The aluminium core of a tube block reaches 105 °C. This part surrounds it, so that the block can be handled, and carries a clear lid. Datum: on the core's underside, midway across it and 36 mm ahead of its rear face; y to the rear.
- Core: 112 mm wide, y −40 to 36, with a ledge at z 29 round a top of 106 × 70 mm. Hook screws reach y −57.7; a latch housing, 35 mm wide, reaches y 57 and z 14.5.
- A cover above presses this part onto the ledge.
- A release lever, 18 mm wide, rises at y 45 to 59 up to z 29. A finger must reach it from behind. Two springs, 7 mm thick, run to it from the core's rear face at x ±4.3, z 19.
- Lid: stands at z 24, walls 2 mm, outline 148 × 121 mm. Inner beads at x ±48, front and rear, stand 0.25 mm proud, 1 mm above its edge. About 15 N should release it.
- A fixed deck lies at z −9.
- It orbits with 66 m/s²; ethanol; 2,000 a year.

PBT with 30% glass holds its shape next to a 105 °C core and resists ethanol. The stepped, hollow form is moulded, with walls of 2 mm.

- The outline is 149 × 122 mm. It clears the hook screws by about 1 mm, and leaves some 16 mm of air beside the core, which keeps the sides cooler.
- The skirt ends at z −5, 4 mm above the deck.
- The top wall lies on the core's ledge, round an opening with 0.3 mm of play.
- A notch at the rear, 61 mm wide at its mouth, admits the finger. The lever rises through a 20 mm wide window, which also opens the notch's upright wall up to z 25, for the springs.
- The lid stands on a ledge at z 24, round a wall set in by 2.8 mm. Four beads stand 0.55 mm proud. With 0.3 mm between the walls, they overlap the lid's by 0.5 mm. Two slides in the tool form them.

CAD program (FreeCAD, mm):

```python
"""Block jacket."""

import math
import FreeCAD as App
import Part
from FreeCAD import Vector

PLATE_W = 112
SKIN, JACKET_W, JACKET_L, JACKET_R = 2, 149, 122, 15
SKIRT_Z = -5
SHELF_Z = 17
LEDGE_Z = 24
STEP_Z = 31
NOTCH_Y, NOTCH_MOUTH, NOTCH_FLOOR, NOTCH_R = 44.5, 61, 36, 9
STEP_INSET = 2.8
STEP_DRAFT = 3
LUG_PITCH = 96
LUG_W = 10
JACKET_BEAD = [(0, 1.1), (0.55, 2), (0, 6.8)]
WELL_Y = -2
CORE_L = 76
CORE_R = 4
CORE_LEDGE = 3
CORE_LEDGE_Z = STEP_Z - SKIN
PIVOT_Y = 44.5
HANDLE_W = 18


def tan(angle):
    return math.tan(math.radians(angle))


def outline(corners, z, inset=0):
    """Wire at z round the corners (x, y, radius), given anticlockwise, moved inward by inset."""
    points = [Vector(x, y, z) for x, y, r in corners]
    arcs = []
    for i, (x, y, r) in enumerate(corners):
        before = points[i] - points[i - 1]
        after = points[(i + 1) % len(points)] - points[i]
        turn = 1 if before.cross(after).z > 0 else -1
        # outward normals of the two sides that meet here
        n1 = Vector(before.y, -before.x, 0).normalize()
        n2 = Vector(after.y, -after.x, 0).normalize()
        center = points[i] - (n1 + n2) * (turn * r / (1 + n1.dot(n2)))
        reach = turn * r - inset
        middle = (n1 + n2).normalize()
        arcs.append((center + n1 * reach, center + middle * reach, center + n2 * reach))
    edges = []
    for i, (start, middle, end) in enumerate(arcs):
        edges.append(Part.Arc(start, middle, end).toShape())
        edges.append(Part.LineSegment(end, arcs[(i + 1) % len(arcs)][0]).toShape())
    return Part.Wire(edges)


def pad(corners, z0, z1, draft=0, inset=0):
    """The outline, laid at z0 and extruded to z1, toward which it narrows."""
    bottom = outline(corners, z0, inset)
    if not draft:
        return Part.Face(bottom).extrude(Vector(0, 0, z1 - z0))
    top = outline(corners, z1, inset + (z1 - z0) * tan(draft))
    return Part.makeLoft([bottom, top], True, True)


def rounded(w, l, r, y=0):
    return [(w / 2, y - l / 2, r), (w / 2, y + l / 2, r), (-w / 2, y + l / 2, r), (-w / 2, y - l / 2, r)]


def notched():
    """Outline of block and lid, with the notch for the handle."""
    x, y = JACKET_W / 2, JACKET_L / 2
    half = [
        (x, -y, JACKET_R),
        (x, y, JACKET_R),
        (NOTCH_MOUTH / 2, y, NOTCH_R),
        (NOTCH_FLOOR / 2, NOTCH_Y, NOTCH_R),
    ]
    return half + [(-u, v, r) for u, v, r in half[::-1]]


def core_step(grow=0):
    """The core's top, which passes through the jacket."""
    inset = 2 * (CORE_LEDGE - grow)
    return rounded(PLATE_W - inset, CORE_L - inset, CORE_R + grow, y=WELL_Y)


def jacket_body(inset=0):
    skirt = pad(rounded(JACKET_W, JACKET_L, JACKET_R), SKIRT_Z, SHELF_Z - inset, draft=1, inset=inset)
    block = pad(notched(), SHELF_Z - inset, LEDGE_Z - inset, draft=1,
                inset=inset + (SHELF_Z - inset - SKIRT_Z) * tan(1))
    step = pad(notched(), LEDGE_Z - inset, STEP_Z - inset, draft=STEP_DRAFT, inset=STEP_INSET + inset)
    return skirt.fuse(block).fuse(step)


def handle_window():
    return pad(rounded(HANDLE_W + 2, 20, 1, y=PIVOT_Y + 3.5), SHELF_Z - SKIN - 1, LEDGE_Z + 1, draft=3)


def beads(inset, profile):
    """Two in front and two behind, on the wall that stands inset from the block's outline; they point outward where proud is positive."""
    root = -math.copysign(0.5, profile[1][0])
    points = [(root, profile[0][1]), *profile, (root, profile[-1][1])]
    shapes = []
    for x in (LUG_PITCH / 2, -LUG_PITCH / 2):
        section = [Vector(x - LUG_W / 2, JACKET_L / 2 - inset - z * tan(STEP_DRAFT) + proud, z) for proud, z in points]
        bead = Part.Face(Part.makePolygon(section + section[:1])).extrude(Vector(LUG_W, 0, 0))
        shapes += [bead, bead.mirror(Vector(0, 0, 0), Vector(0, 1, 0))]
    return shapes


jacket = jacket_body().cut(jacket_body(SKIN))
jacket = jacket.cut(pad(core_step(0.3), CORE_LEDGE_Z, STEP_Z))
jacket = jacket.cut(handle_window())
jacket = jacket.multiFuse([b.translated(Vector(0, 0, LEDGE_Z)) for b in beads(STEP_INSET, JACKET_BEAD)])

result = jacket.removeSplitter()
Part.show(result)
```
